Spray must stay out, and a tug must not reach the solder joints, where a boat servo's lead leaves its case. The lead is three PVC-covered wires, each 1.1 mm across, side by side and touching; it passes a window 4.6 mm wide and 2.4 high, with 0.6 mm corners, in a 1 mm plastic wall, and the window is split between two case pieces that close on it from above and below. The servo's 28 mm body is pushed through a 28.5 mm tray opening with the lead in place, so whatever stands outside, 2 mm at most, has to give way; 200,000 a year.

A loose grommet would leak between the wires and let them slide. I mould TPU straight over the lead, so that it fuses to the PVC and fills the grooves between the wires. It is also soft, since a 1.5 mm dome and the 28 mm body are together 1 mm too long for the tray opening; that squeeze needs a test. Only the TPU gives, though: the wires, turned down along the case, need 1.1 mm where the opening leaves 0.5 mm, so the servo does not push in, and no shape of the seal changes that. The brief sets the 28.5 mm, so the lead engineer has to decide whether the tray's designer may make the opening 30 mm long, centred between the ear screws, which leaves 1.5 mm of tray beside each 2 mm screw. I advise it, since without it this need stays unmet. Through 30 mm the servo goes in lead end first: tilted by 20 degrees it takes 28 / cos 20° = 29.8 mm, and 8 mm of its lead end is through a 2 mm tray before the far end enters, while the wires reach only 6.7 mm up from its bottom. The test is to be done with that opening, in a tray 2 mm thick. The model below holds only the seal, which is the same for either opening.

The neck is 4.9 x 2.7 mm, 0.15 mm larger all round than the window, so the two case pieces squeeze it as they close. Inside, a flange of 6.2 x 4 mm and 1.2 mm thick overlaps the window by 0.8 mm on every side and takes a pull to the wall.

Outside, the dome is 6.8 x 5.8 mm at its base and covers the window's edge. It tapers outward to 4.6 x 2.6 mm. Dome and flange stand 0.9 mm apart on a 1 mm wall, so they also grip it from both faces.

The part in build123d (millimetres):

```python
"""Cable seal. Seal and strain relief, moulded on the lead and fused to its jacket; drawn unsqueezed. x = 0 is the outside of the case."""

from build123d import *

WALL = 1.0
WIRE_D = 1.1
SEAL_PROUD = 1.5
SEAL_DOME = [(0.05, 6.8, 5.8), (-0.8, 6, 4.6), (-SEAL_PROUD, 4.6, 2.6)]  # x, width and height
SEAL_FLANGE, SEAL_FLANGE_THICK, SEAL_SQUEEZE = 0.8, 1.2, 0.15
EXIT_WIDTH, EXIT_HEIGHT, EXIT_R = 4.6, 2.4, 0.6


def lead_section(x):
    """The three wires side by side, and the webs between them."""
    with BuildSketch(Plane.YZ.offset(x)) as outline:
        with GridLocations(WIRE_D, 0, 3, 1):
            Circle(WIRE_D / 2)
        Rectangle(2 * WIRE_D, WIRE_D / 2)
    return outline.sketch


neck = WALL - SEAL_DOME[0][0]
with BuildPart() as seal:
    for x, width, height in SEAL_DOME:
        with BuildSketch(Plane.YZ.offset(x)):
            RectangleRounded(width, height, 0.45 * height)
    loft()
    # the neck, and the inner flange that takes a pull on the lead to the case's wall
    with BuildSketch(Plane.YZ.offset(SEAL_DOME[0][0])):
        RectangleRounded(EXIT_WIDTH + 2 * SEAL_SQUEEZE, EXIT_HEIGHT + 2 * SEAL_SQUEEZE, EXIT_R + SEAL_SQUEEZE)
    extrude(amount=neck - SEAL_DOME[0][0])
    with BuildSketch(Plane.YZ.offset(neck)):
        RectangleRounded(EXIT_WIDTH + 2 * SEAL_FLANGE, EXIT_HEIGHT + 2 * SEAL_FLANGE, EXIT_R + SEAL_FLANGE)
    extrude(amount=SEAL_FLANGE_THICK)
    extrude(lead_section(0), amount=2 * SEAL_PROUD, both=True, mode=Mode.SUBTRACT)

result = seal.part
```
